- Needed: a soft rest that keeps the wearer's calf off the hard lower leg of a wearable seat.
- It sits on the front of an upright tube, 42 mm in diameter.
- Two plain pegs stand forward from the tube, one above the other at 14 mm pitch, each about 5 mm across and 11 mm long.
- Upright side plates, 36.8 mm apart inside, flank the spot. Their edges stand up to 8 mm ahead of the tube's front, and the calf mustn't reach them.
- Load: the calf's light, repeated pressure in walking and sitting, and sideways rubbing.
- Sun, rain, mud and sweat.
- It should go on and come off without tools.
- 40,000 a year.

Soft, weatherproof and held without tools points to rubber stretched over the pegs. I choose EPDM for sun and rain, pressed and cured in a simple mould.

The block is 16 mm deep, so its face stands 8 mm ahead of the side plates at their highest. It is 16 mm wide and 28 mm high, which covers both pegs and leaves about 10 mm of air to each plate.

The two holes are 4.4 mm, tight on 5 mm pegs, and the stretch alone holds the block. They are a little deeper than the pegs are long, so the back seats on the tube before the pegs bottom. About 4 mm of rubber is left in front of them.

The back is hollowed to the tube's radius, which stops the block from rocking. Its front edges are rounded for the calf.

The model, in CadQuery:

```python
"""Calf bumper. y rearward from the tube's front, with a hollow back that lies on the tube."""

import cadquery as cq

DRAFT = 0.5
RIB_DRAFT = 1
PLAY = 0.3  # the holes are twice this narrower than the pegs, to grip them
TUBE_D = 42
BUMPER = (16, 16, 28)
BUMPER_ROUND = 1.2
BUMPER_PEG, BUMPER_PEG_PITCH, BUMPER_SEAT = (5, 11), 14, 0.04

SIDES = (-1, 1)
TUBE_R = TUBE_D / 2


def from_rear(y, z=0, x=0):
    """The plane at y, looking forward; its own y is up."""
    return cq.Plane(origin=(x, y, z), xDir=(1, 0, 0), normal=(0, -1, 0))


def from_front(y, z=0, x=0):
    """The plane at y, looking rearward; its own y is up."""
    return cq.Plane(origin=(x, y, z), xDir=(-1, 0, 0), normal=(0, 1, 0))


wide, deep, high = BUMPER
outline = cq.Sketch().rect(wide, high).vertices().fillet(BUMPER_ROUND)
tube = cq.Workplane("XY", origin=(0, TUBE_R, 0)).circle(TUBE_R - BUMPER_SEAT).extrude(high, both=True)
peg_holes = (
    cq.Workplane(from_rear(1))
    .pushPoints([(0, side * BUMPER_PEG_PITCH / 2) for side in SIDES])
    .circle(BUMPER_PEG[0] / 2 - PLAY)
    .extrude(BUMPER_PEG[1] + 2, taper=DRAFT)
)

bumper = (
    cq.Workplane(from_front(-deep))
    .placeSketch(outline)
    .extrude(deep + TUBE_R / 2, taper=-RIB_DRAFT)
    .faces("<Y")
    .edges()
    .fillet(BUMPER_ROUND / 2)
    .cut(tube)
    .cut(peg_holes)
)

result = bumper
```
